A robot's base has a round hatch in its underside, through which the first joint is bolted up. A light plate closes it. Design the seal between them.

- Hatch: 132 mm across.
- Recess round it: 141.5 mm across, 1.3 mm deep, open toward the hatch.
- The plate is thin sheet, held by eight M4 screws on a 150 mm circle, and comes to rest on the metal outside the recess.
- Water may stand under the base after cleaning, and IP67 is asked.
- It's fitted overhead or with the base on its side, so it has to stay in place by itself or be easy to lay in.
- One for each robot, 1,000 a year.

Standing water calls for an unbroken ring inside the screw circle, so that no screw hole needs sealing. Closed-cell EPDM foam presses softly enough for a sheet-metal plate.

The ring is 132 mm inside and 141 mm outside. That's 4.5 mm of width, with 0.25 mm of play to the recess's wall, which centres it but can't hold it up. The foam is 2 mm thick and backed with 0.05 mm of adhesive film. In the recess's 1.3 mm it ends at 1.25, squeezed by 37.5 % once the plate rests on metal. The depth of the recess sets the squeeze, not the fitter's arm.

Overhead, a ring of plain foam would drop out before the plate is on. If it were caught between plate and metal, the hatch would leak. So the sheet is self-adhesive on one face: the fitter wipes the recess's floor clean, peels off the liner and presses the ring on, and it stays there while the plate is screwed down.

It's cut from sheet on a steel-rule die as one closed ring, since a glued butt joint would be the first place to leak.

The model, in CadQuery:

```python
"""Bottom gasket."""

import cadquery as cq

GASKET_SHEET = 2  # the foam alone; the adhesive film on one face, 0.05 thick, isn't drawn
GASKET_WIDTH = 4.5
HATCH = 66

result = (
    cq.Workplane("XY")
    .circle(HATCH + GASKET_WIDTH)
    .circle(HATCH)
    .extrude(GASKET_SHEET)
)
```
